A toy robot wears a bright emblem on its belt, one on each of 100,000 toys a year. It sits in a shield-shaped recess; from the lower of two holes on the middle line, the piece's outline runs through (0, −7.5), (±5.5, −4), (±7.5, 2), (±12, 6), (±12, 10) and (±6.5, 14.3) mm. Behind it is a flat 1.5 mm plate, starting 3 mm below that hole, with 2.6 mm holes at 0 and 9 mm; the shell behind the plate is another 1.5 mm thick, with 2.5 mm holes in line. Children from three up will pick at it, and it must stay on under a 90 N pull.

The outline is given, so the freedom is in the relief and the hold. The body is 4 mm deep, with its edges sloping in by 1.8 mm over the front 2.3 mm, so a fingernail finds little to catch from the front. A raised wedge brings the middle to 5.6 mm.

The lower tip runs 4.5 mm past the plate, where a flat back would stand 1.5 mm clear of the shell and give a nail a hold. So the back reaches 1.4 mm further toward the shell there, from 3.2 mm below the lower hole down to the tip, and leaves a gap of only 0.1 mm.

Two 2.4 mm pegs locate it and keep it from turning. They stand 3.7 mm out from the back, enough to pass both the plate and the shell behind, so they also key the two together. Cement holds the pegs in the shell: their sides offer about 23 mm² there, and 90 N over that is 4 MPa, which the joint still has to prove in a pull test.

It is injection moulded in ABS, which bonds readily with solvent cement and takes the bright colour in the material. The mould parts at the back, so no line shows on the face. A solid body would be 4 to 5.6 mm thick, where ABS is best kept under about 3.5 mm: the face would sink and each shot would cool slowly. So the body is cored from the back to a wall of about 2 mm, with the pegs running on through the hollow to the front wall. The wall is thinnest along the foot of the wedge, at 1.4 mm, and thickest at the root of the lower peg, at about 3.4 mm.

The part in CadQuery (millimetres):

```python
"""Badge. Its face looks toward -x and its back lies on x = -19.5; the lower hole's axis is at y = 0, z = 71, with z up."""

import cadquery as cq

WALL = 1.5
PEG = 2.4
LEG_FACE = -18
BADGE_PEGS = [(0, 71), (0, 80)]


def loop(outline, level, inset=0.0):
    """An outline's (y, z) points at x = level, drawn in by inset."""
    points = [complex(*p) for p in outline]
    corners = []
    for k, p in enumerate(points):
        u, v = (d / abs(d) for d in (p - points[k - 1], points[(k + 1) % len(points)] - p))
        p += inset * 1j * (u + v) / (1 + (u.conjugate() * v).real)
        corners.append(cq.Vector(level, p.real, p.imag))
    return cq.Wire.makePolygon(corners, close=True)


def lofted(*sections):
    """A solid through sections (level, outline) or (level, outline, inset)."""
    wires = [loop(outline, level, *inset) for level, outline, *inset in sections]
    return cq.Workplane(obj=cq.Solid.makeLoft(wires, True))


def front(half):
    """A whole outline in (y, z) from its right half."""
    return half + [(-y, z) for y, z in half[::-1] if y]


SHIELD = front([(0, 63.5), (5.5, 67), (7.5, 73), (12, 77), (12, 81), (6.5, 85.3)])
WEDGE = front([(0, 67), (3.2, 70), (5, 82.5)])
TIP = front([(0, 63.5), (5.5, 67), (5.8, 67.9)])
WEDGE_CORE = front([(2.2, 70.6), (3.4, 80.4)])

back = LEG_FACE - WALL
badge = lofted((back, SHIELD), (back - 1.7, SHIELD), (back - 4, SHIELD, 1.8))
badge = badge.union(lofted((back - 3, WEDGE), (back - 5.6, WEDGE, 1.2)))

# below the plate the tip's back reaches on, to 0.1 mm from the shell
badge = badge.union(lofted((back - 1, TIP, 0.1), (LEG_FACE - 0.1, TIP, 0.1)))

# cored from the back, and deeper under the wedge between the pegs, which run on to the front wall
badge = badge.cut(lofted((LEG_FACE, SHIELD, 1.8), (back - 2, SHIELD, 2.6)))
badge = badge.cut(lofted((back - 1.9, WEDGE_CORE), (back - 3.2, WEDGE_CORE, 0.5)))
pegs = (
    cq.Workplane("YZ", origin=(back - 3.5, 0, 0))
    .pushPoints(BADGE_PEGS)
    .circle(PEG / 2)
    .extrude(LEG_FACE + 2.2 - (back - 3.5))
)

result = badge.union(pegs)
```
